Tools on our robot's wrist must fit ISO 9409-1-125-6-M10: 160 mm outside, 80 mm pilot recess, six M10 threads and a 10 mm pin on a 125 mm circle. You are designing the piece between that face and the wrist's reducer.

The reducer turns a face 94 mm across with a 40 mm pilot, 4 mm high, and six M8 threads evenly on a 60 mm circle, the first 30° from the pin. That face sits 17 mm inside the lower end of a fixed housing with a 203 mm bore and 219 mm outside. A tool's centring ring enters the recess by 6 mm.

The tool with its load weighs 81 kg. Count on 1.2 kN downward, 170 N m of tilt and 285 N m of twist. A 4 mm gauge pin must enter the rim 5 mm deep, a quarter turn from the locating pin. 100 a year.

The reducer's face is recessed, so the part is a wide rim on a narrower neck. The neck is 100 mm across and 22 mm long, which holds the turning rim 5 mm below the end of the fixed housing. The rim is also narrower than the housing's bore, so the gap between them is 22 mm. The total height is 40 mm.

It is turned from C45 bar, so that the pilot recess and the 40 mm bore run true to each other, and zinc-plated against rust. C45 also gives the M10 threads a hard wall for repeated tool changes. The rim is 18 mm thick and threaded right through.

Six M8 screws hold it to the reducer. The 170 N m of tilt pulls the most loaded one with about 4 × 170 / (6 × 0.06) = 1.9 kN, which is light for M8. The twist asks more: at a friction of 0.15 it takes 285 / (0.15 × 0.03) = 63 kN of clamping, and with the 1.2 kN downward about 11 kN from each screw. An M8 of class 8.8, fully tightened, gives about 16 kN. Their heads sit 16 mm deep, flush with the floor of the 8 mm recess, so the tool's centring ring passes over them. The gauge hole is in the middle of the rim's edge.

The part in FreeCAD (millimetres):

```python
"""Tool flange."""

import math
import FreeCAD as App
import Part
from FreeCAD import Vector

CLEAR = {3: 3.4, 4: 4.5, 5: 5.5, 6: 6.6, 8: 9, 10: 11, 12: 13.5, 14: 15.5, 20: 22}
SINK = {8: 15, 10: 18}  # counterbores
LEAD = 0.8  # lead-in chamfer of pilots and seats
ZERO_HOLE, ZERO_DEEP = 4, 5  # reamed on both sides of each joint; a two-pin gauge bridges them at the joint's zero


def ring(d, count, start=0):
    """Spots on a bolt circle."""
    return [Vector(d / 2 * math.cos(a), d / 2 * math.sin(a), 0) for a in (math.radians(start + 360 * k / count) for k in range(count))]


WRIST_GEAR = dict(pilot=40, out_bolts=60, out_count=6, out_screw=8)
TOOL_D, TOOL_RIM, TOOL_H, TOOL_NECK, TOOL_PILOT, TOOL_PILOT_DEEP, TOOL_CIRCLE, TOOL_PIN, TOOL_SINK = 160, 18, 40, 100, 80, 8, 125, 10, 16
TOOL_SCREWS = ring(TOOL_CIRCLE, 6, 30)
PZ = Vector(0, 0, 1)
NY = Vector(0, -1, 0)
NZ = Vector(0, 0, -1)


def holes(spots, d, depth, way=PZ):
    """Cylinders that run from the spots along way."""
    return [Part.makeCylinder(d / 2, depth, spot, way) for spot in spots]


def counterbores(spots, thread, through, depth):
    return holes(spots, CLEAR[thread], through) + holes(spots, SINK[thread], depth)


def seat(spot, d, depth, way=PZ):
    """A bore with a lead-in."""
    return holes([spot], d, depth, way) + [Part.makeCone(d / 2 + LEAD, d / 2, LEAD, spot, way)]


def output_spots(g):
    return ring(g["out_bolts"], g["out_count"], 180 / g["out_count"])


# ISO 9409-1-125-6-M10
flange = Part.makeCylinder(TOOL_D / 2, TOOL_RIM)
flange = flange.makeChamfer(LEAD, [e for e in flange.Edges if isinstance(e.Curve, Part.Circle)])
flange = flange.fuse(Part.makeCylinder(TOOL_NECK / 2, TOOL_H)).removeSplitter()

cuts = seat(Vector(0, 0, 0), TOOL_PILOT, TOOL_PILOT_DEEP)
cuts += seat(Vector(0, 0, TOOL_H), WRIST_GEAR["pilot"], TOOL_H, NZ)
cuts += counterbores(output_spots(WRIST_GEAR), WRIST_GEAR["out_screw"], TOOL_H, TOOL_SINK)
cuts += holes(TOOL_SCREWS, 10, TOOL_RIM)
cuts += holes([Vector(TOOL_CIRCLE / 2, 0, 0)], TOOL_PIN, TOOL_RIM)
cuts += holes([Vector(0, TOOL_D / 2, TOOL_RIM / 2)], ZERO_HOLE, ZERO_DEEP, NY)
for tool in cuts:
    flange = flange.cut(tool)

result = flange.removeSplitter()
Part.show(result)
```
